We need the driven wheel of a 2:1 spur pair, which feeds a hollow reducer in a robot's wrist. It runs in grease at up to 920 rpm, both ways, and sees 96 N m at the motor's peak.

The pinion has 50 teeth of module 2 and a 20 mm face, at 150 mm centres. Take the wheel's front face as datum. The reducer's input gear ends in a round head 104 across, which reaches 3 mm behind that face and has eight M5 threads on an 88 circle. A ball bearing, 70 bore, 90 outside and 10 wide, sits on the wheel from 18 to 28 mm behind the datum and steadies it. A 56 mm sleeve full of cables runs through the middle at another speed and mustn't be touched.

It has to come off again for service. Yearly need: 300.

Centres of 150 and a ratio of 2 fix 100 teeth of module 2. At 96 N m the teeth carry 960 N. On a 16 mm face that bends their roots with about 960 / (16 × 2 × 0.45) = 67 N/mm², so strength is no problem, and wear decides. The wheel is turned and hobbed from 16MnCr5, then case-hardened and ground. Its face is 4 mm narrower than the pinion's, so it stays covered if the two sit slightly apart.

A recess of 104, 3 deep, centres it on the input gear's head. Eight M5 screws sink 5.5 into the wheel and clamp it there by friction. The bearing, 90 across, covers their heads, so it is pressed on after them and drawn off before them, by thin claws in the 2 mm gap between it and the wheel. Behind the teeth a hub carries the bearing, with a small shoulder for the inner ring. The 60 mm bore leaves 2 mm all round the sleeve. Four 9 mm holes on a 160 circle take a puller.

CAD program (build123d, mm):

```python
"""The driven wheel. Its front face is at z = 0, and z runs backward, toward the bearing."""

import math
from dataclasses import dataclass
from build123d import *

RACE = 0.012
LEAD = 0.8
PITCH = {3: 0.5, 4: 0.7, 5: 0.8, 6: 1, 8: 1.25, 10: 1.5, 12: 1.75, 16: 2, 20: 2.5}
CLEAR = {3: 3.4, 4: 4.5, 5: 5.5, 6: 6.6, 8: 9, 10: 11, 12: 13.5, 16: 17.5}
SINK = {5: 10, 6: 11, 8: 14, 10: 17, 12: 20, 16: 26}
POINT, JIG_POINT = (math.tan(math.radians(90 - angle / 2)) for angle in (140, 118))  # height of a drill's point, per mm of radius: on the mill, and in a jig
KEY = {19: (6, 2.8), 20: (6, 2.8), 22: (6, 2.8), 35: (10, 3.3)}  # DIN 6885: width, depth in the hub


@dataclass(frozen=True)
class Ring:
    """A ring of screws. It is symmetric about its first axis, on which a dowel may stand."""
    d: float
    size: int
    count: int
    angles: tuple = ()

    @property
    def points(self):
        return [polar(self.d / 2, a) for a in self.angles or [(k + 0.5) * 360 / self.count for k in range(self.count)]]

    @property
    def dowel(self):
        return [(-self.d / 2, 0)]


@dataclass(frozen=True)
class Gear:
    module: float
    teeth: int
    width: float
    backlash: float = 0.15

    radius = property(lambda g: g.module * g.teeth / 2)


WHEEL_4 = Gear(2, 100, 16)
BEARING_4 = (70, 90, 10)
SEAL_4 = (56, 72, 8)
WHEEL_4_BOLTS = Ring(88, 5, 8)
GEAR_HEAD_4 = 104


def top(z, x=0, y=0, turn=0):
    return Plane((x, y, z), (*polar(1, turn), 0), (0, 0, 1))


def polar(r, angle):
    return r * math.cos(math.radians(angle)), r * math.sin(math.radians(angle))


def box(x0, x1, y0, y1, r=0):
    return [(x0, y0, r), (x1, y0, r), (x1, y1, r), (x0, y1, r)]


def corners(points):
    """Each corner with the ways to its neighbours, and its radius."""
    spots = [Vector(*p[:2]) for p in points]
    for k, (p, spot) in enumerate(zip(points, spots)):
        yield spot, (spots[k - 1] - spot).normalized(), (spots[(k + 1) % len(spots)] - spot).normalized(), p[2] if len(p) > 2 else 0


def outline(points):
    runs = []
    for spot, a, b, r in corners(points):
        half = math.radians(a.get_angle(b)) / 2
        runs.append((spot + a * (r / math.tan(half)), spot + (a + b).normalized() * (r / math.sin(half) - r), spot + b * (r / math.tan(half)), r))
    edges = []
    for (start, middle, end, r), after in zip(runs, [*runs[1:], runs[0]]):
        if r:
            edges.append(Edge.make_three_point_arc(start, middle, end))
        if (after[0] - end).length > 1e-5:
            edges.append(Edge.make_line(end, after[0]))
    return Face(Wire(edges))


def spin(at, points, mode=Mode.ADD):
    """Revolves an outline of (radius, height) about the plane's normal."""
    section = Plane(at.origin, at.x_dir, at.x_dir.cross(at.z_dir)) * outline(points)
    return revolve(section, Axis(at.origin, at.z_dir), mode=mode)


def prism(at, points, low, high, mode=Mode.ADD):
    return extrude(at.offset(low) * outline(points), high - low, dir=at.z_dir, mode=mode)


@dataclass
class Holes:
    """Holes under a plane: "drill", "tap" or "ream". sink: a counterbore's diameter and depth; cone: a countersink; jig: drilled in a jig; fine: a pitch that isn't the coarse one."""
    name: str
    at: Plane
    points: list
    kind: str
    d: float
    depth: float
    blind: bool = True
    sink: tuple = ()
    cone: float = 0
    jig: bool = False
    fine: float = 0

    pitch = property(lambda h: h.fine or PITCH[h.d])

    @property
    def drill(self):
        return round(self.d - self.pitch, 1) if self.kind == "tap" else self.d - (0.1 if self.jig else 0.2) * (self.kind == "ream")

    @property
    def drill_depth(self):
        return self.depth + (2 * self.pitch if self.kind == "tap" else 2 * (self.kind == "ream" and not self.jig))

    def tools(self):
        r, pilot = self.d / 2, self.drill / 2
        over = 0.5 * self.jig
        mouth = [(self.sink[0] / 2, 0), (self.sink[0] / 2, -self.sink[1]), (r, -self.sink[1])] if self.sink else [(r, over)]
        if self.cone:
            mouth = [(self.cone / 2 + over, over), (mouth[0][0], mouth[0][0] - self.cone / 2), *mouth[1:]]
        floor = [(0, -self.depth)]
        if self.blind:
            floor = [(pilot, -z) for z in sorted({self.depth, self.drill_depth}) if pilot < r] + [(0, -self.drill_depth - (JIG_POINT if self.jig else POINT) * pilot)]
        tool = spin(Plane.XY, [(0, mouth[0][1]), *mouth, (r, -self.depth), *floor], Mode.PRIVATE)
        return [self.at.location * Pos(*p) * tool for p in self.points]


def cleared(name, at, ring, depth, sunk=0, **more):
    return Holes(name, at, ring.points, "drill", CLEAR[ring.size], depth, False, (SINK[ring.size], sunk) if sunk else (), **more)


def machine(cuts):
    add([tool for cut in cuts for tool in cut.tools()], mode=Mode.SUBTRACT)


def eased(points):
    return [tuple(p)[:2] for spot, a, b, c in corners(points) for p in ((spot + a * c, spot + b * c) if c else (spot,))]


def keyway(d, low, high, mode=Mode.SUBTRACT):
    prism(Plane.XY, box(0, d / 2 + KEY[d][1], -KEY[d][0] / 2, KEY[d][0] / 2), low, high, mode)


def tooth_outline(g):
    """Involute teeth of 20 degrees, the first one on +x."""
    base, root, tip = g.radius * math.cos(math.radians(20)), g.radius - 1.25 * g.module, g.radius + g.module
    involute = lambda r: math.degrees(math.tan(a := math.acos(min(base / r, 1))) - a)
    half = lambda r: math.degrees((math.pi * g.module - 2 * g.backlash) / (4 * g.radius)) + involute(g.radius) - involute(r)
    edges, pitch, low = [], 360 / g.teeth, max(base, root)
    flank = [low, g.radius, tip]
    for k in range(g.teeth):
        at = lambda r, side: polar(r, k * pitch + side * half(r))
        up, down = [[at(r, side) for r in flank] for side in (-1, 1)]
        edges += [Edge.make_line(at(root, -1), up[0])] if low > root else []
        edges += [Edge.make_three_point_arc(*up), Edge.make_line(up[2], down[2]), Edge.make_three_point_arc(*down[::-1])]
        edges += [Edge.make_line(down[0], at(root, 1))] if low > root else []
        edges.append(Edge.make_line(at(root, 1), polar(root, (k + 1) * pitch - half(root))))
    return Face(Wire(edges))


def wheel_profile(g, head, bore, bearing):
    tip, hub, top_ = g.radius + g.module, (bearing[0] + RACE) / 2, g.width + 2
    return eased([(bore / 2, 3), (head / 2, 3), (head / 2, 0, 0.5), (tip, 0), (tip, g.width), (hub + 2.5, g.width), (hub + 2.5, top_), (hub, top_), (hub, top_ + bearing[2], LEAD), (bore / 2, top_ + bearing[2], 0.5)])


def jacking_holes(g):
    return Holes("holes for a puller", top(g.width), Ring(1.6 * g.radius, 8, 4).points, "drill", CLEAR[8], g.width, False, jig=True)


def wheel_4_profile():
    return wheel_profile(WHEEL_4, GEAR_HEAD_4, SEAL_4[0] + 4, BEARING_4)


def wheel_4_cuts():
    return [cleared("screws", top(WHEEL_4.width), WHEEL_4_BOLTS, WHEEL_4.width - 3, 5.5), jacking_holes(WHEEL_4)]


g = WHEEL_4
profile = wheel_4_profile()
cuts = wheel_4_cuts()
bore = 0

with BuildPart() as part:
    spin(Plane.XY, profile)
    extrude(Face(Wire.make_circle(g.radius + 2 * g.module), [tooth_outline(g).outer_wire()]), g.width, dir=(0, 0, 1), mode=Mode.SUBTRACT)
    if bore:
        keyway(bore, -1, 100)
    if cuts:
        machine(cuts)

result = part.part
```
